This piece joins the legs of a 700 g walking robot to its trunk. Two a year.

Datum: middle of the hip axis; x back, y right, z up.

- Two hip servos, outputs outward on the axis. Each case is 32.4 × 16.8 mm, long side upright, its lower end 9.5 mm below the axis. Lug faces lie at y = ±26, case tops at ±33, horn undersides at ±38.5. Lug holes (M2): x = ±4.3, z = -12.7 and 26.1.
- The trunk stands on a level face at z = 36. M2.5 screws: x = 5 and 22.5, y = ±9; also x = -11.5, y = ±18.5, for brackets whose feet reach forward to x = -19.
- Two battery straps, 6 mm wide, pass down at x = 2.5, y = ±21 and return round the rear edge at x = 26.

On one leg, 7 N acts in the middle plane and is carried by one servo. Use is indoors, with falls.

Two upright servo faces and a level deck between them make an inverted U. I cut it from 2 mm aluminium 5052 and fold both cheeks down, which needs no tooling.

The cheeks' outer faces are at ±33 mm, level with the servo tops, which sit in windows with 0.25 mm play all round. That leaves 5 mm between lugs and cheek for spacers, and 5.5 mm to the horns.

Each cheek is 26 mm wide, so 8.7 mm of metal remains beside the window. On one leg the moment is 7 N × 32 mm = 224 N·mm. On 8.7 × 2²/6 = 5.8 mm³ that gives 39 MPa, against a yield of 193 MPa.

The deck is longer than the cheeks, 47 mm, to reach the front brackets and the strap edge. Its wide part is 57 mm across and stops 0.5 mm short of each bend, so only the 26 mm strips are folded. The strap slots are 8 × 2 mm.

The part in build123d (millimetres):

```python
"""Pelvis. An inverted U: the deck carries the trunk, each cheek a hip servo."""

from types import SimpleNamespace
from build123d import *

LEFT, RIGHT = -1, 1
SIDES = (LEFT, RIGHT)
LEG_T = 2
M2_CLEAR = 2.2
M25_CLEAR = 2.7
DECK_Z = 36
MINI = SimpleNamespace(length=32.4, width=16.8, up=7, down=21, axis=9.5, lugs=44.4, lug_t=2.5, pitch=38.8, rows=(-4.3, 4.3), boss=13, boss_h=3,
                       step=5.5, label=(9.5, 6), horn=24, circle=16,
                       stall=0.39, speed=430, amps=1.0, sold="hobby servo Hobbico CS-35 mini, ball bearing, 4.8 V, 0.39 N m")
WINDOW_PLAY = 0.5
PELVIS_W, CHEEK_W, CHEEK_DROP = 66, 26, 16.5
DECK_FRONT, DECK_BACK, DECK_W = -21, 26, PELVIS_W - 4 * LEG_T - 1
CONTROLLER_X = -21.5
BRACKET_HOLE = (10, 18.5)
MAST_SCREWS = [(x, y) for x in (5, 22.5) for y in (-9, 9)]
BATTERY, BATTERY_X = (21, 68, 38), 14
STRAP_Y = 21
STRAP_W = 6
DOWN = (0, 0, -1)


def case_middle(size):
    return size.axis - size.length / 2


def lug_holes(size):
    return [(case_middle(size) + end * size.pitch / 2, y) for end in (-1, 1) for y in size.rows]


def servo_window(size):
    """The window for a servo's top, and its lug holes."""
    with BuildSketch() as window:
        with Locations((case_middle(size), 0)):
            RectangleRounded(size.length + WINDOW_PLAY, size.width + WINDOW_PLAY, 1)
        with Locations(*lug_holes(size)):
            Circle(M2_CLEAR / 2)
    return window.sketch


def folded(middle, thickness):
    """The section of a sheet whose middle runs through these points, with a bend at each corner."""
    points = [Vector(p) for p in middle]
    runs = [(b - a).normalized() for a, b in zip(points, points[1:])]
    normals = [Vector(-r.Y, r.X) for r in runs]
    mitres = [normals[0], *((a + b) / (1 + a.dot(b)) for a, b in zip(normals, normals[1:])), normals[-1]]
    left, right = ([p + m * side * thickness / 2 for p, m in zip(points, mitres)] for side in (1, -1))
    with BuildSketch() as section:
        Polygon(*right, *reversed(left), align=None)
        for k in range(1, len(runs)):
            inner, outer = (left, right) if runs[k - 1].cross(runs[k]).Z > 0 else (right, left)
            fillet(section.vertices().sort_by_distance(inner[k])[0], thickness)
            fillet(section.vertices().sort_by_distance(outer[k])[0], 2 * thickness)
    return section.sketch


y, z = (PELVIS_W - LEG_T) / 2, DECK_Z - LEG_T / 2
with BuildPart() as pelvis:
    extrude(Plane.YZ * folded([(-y, -CHEEK_DROP), (-y, z), (y, z), (y, -CHEEK_DROP)], LEG_T), CHEEK_W / 2, both=True)
    fillet(pelvis.edges().filter_by(Axis.Y).group_by(Axis.Z)[0], 3)
    with BuildSketch(Plane.XY.offset(DECK_Z)):
        with Locations(((DECK_FRONT + DECK_BACK) / 2, 0)):
            RectangleRounded(DECK_BACK - DECK_FRONT, DECK_W, 2)
    extrude(amount=-LEG_T)
    with BuildSketch(Plane.XY.offset(DECK_Z)):
        with Locations(*MAST_SCREWS, *[(CONTROLLER_X + BRACKET_HOLE[0], s * BRACKET_HOLE[1]) for s in SIDES]):
            Circle(M25_CLEAR / 2)
        with Locations(*[(BATTERY_X - BATTERY[0] / 2 - LEG_T / 2, s * STRAP_Y) for s in SIDES]):
            SlotOverall(STRAP_W + LEG_T, LEG_T, rotation=90)
    extrude(amount=-LEG_T, mode=Mode.SUBTRACT)
    extrude(Plane((0, 0, 0), DOWN, (0, 1, 0)) * servo_window(MINI), PELVIS_W / 2, both=True, mode=Mode.SUBTRACT)

result = pelvis.part
```
